The cloth of a robot's bumper is folded over the top edge of a plywood board, 18 mm thick, and has to be held down along the bumper's 934 mm so that another robot can't tear it loose. The board has 2 mm pilot holes on the edge's centre line, at the middle and 417 mm to either side, for 3 mm wood screws with 6 mm countersunk heads. Nothing may stand up to catch on a passing robot; the yearly need is two.

Cloth tears at single screws, so a continuous strip should spread their grip. Flat 6061 bar of 15 x 2 mm lies within the 18 mm edge with 1.5 mm to spare on both sides, and needs only sawing and drilling.

I make it 884 mm long. That stops 25 mm short of each end of the bumper, away from the folded corners, and still runs 25 mm past the outer screws.

The nine holes are 3.4 mm and countersunk to 6 mm, so the heads lie flush. At 90 degrees the countersink is 1.3 mm deep, which leaves 0.7 mm of straight hole under it in the 2 mm bar.

Three screws, one for each of the board's pilot holes, are too few. Midway between two of them, a pull of only 10 N lifts the bar 10 x 417³ / (192 x 69,000 x 10) = 5.5 mm, even if both screws hold it rigidly. The cloth can then slip out, and the bar itself can catch on a robot. So the strip has nine holes, 104.25 mm apart from end screw to end screw; the same pull then lifts the bar by about 0.1 mm.

Three of the nine meet the board's pilot holes. I ask the board's designer for six more of 2 mm, 25 mm deep, at 104.25, 208.5 and 312.75 mm to either side of the middle, and the cover's designer for 3.4 mm holes in the cloth over them.

CAD program (FreeCAD, mm):

```python
"""Side strip."""

import FreeCAD as App
import Part
from FreeCAD import Vector

CLEAR = {3: 3.4, 4: 4.5, 5: 5.5, 6: 6.6, 8: 9}
SHEET = 2
FRAME_L = 940
WALL = 3
SIDE_BUMPER = FRAME_L - 2 * WALL
STRIP_W, STRIP_SHORTER, STRIP_COUNTERSINK = 15, 50, 6


def strip_screws(length):
    """Nine, close enough that the thin bar can't be lifted between them."""
    return [k * (length - 2 * STRIP_SHORTER) / 8 for k in range(-4, 5)]


def countersunk_hole(radius, sink_radius, depth):
    """A hole down from z = 0, with a 90 degree countersink."""
    profile = Part.makePolygon([
        Vector(0, 0, -depth),
        Vector(radius, 0, -depth),
        Vector(radius, 0, radius - sink_radius),
        Vector(sink_radius, 0, 0),
        Vector(0, 0, 0),
        Vector(0, 0, -depth),
    ])
    return Part.Face(profile).revolve(Vector(0, 0, 0), Vector(0, 0, 1), 360)


length = SIDE_BUMPER

end = (length - STRIP_SHORTER) / 2
strip = Part.makeBox(2 * end, STRIP_W, SHEET, Vector(-end, -STRIP_W / 2, -SHEET))
hole = countersunk_hole(CLEAR[3] / 2, STRIP_COUNTERSINK / 2, SHEET)
for x in strip_screws(length):
    strip = strip.cut(hole.translated(Vector(x, 0, 0)))

result = strip
Part.show(result)
```
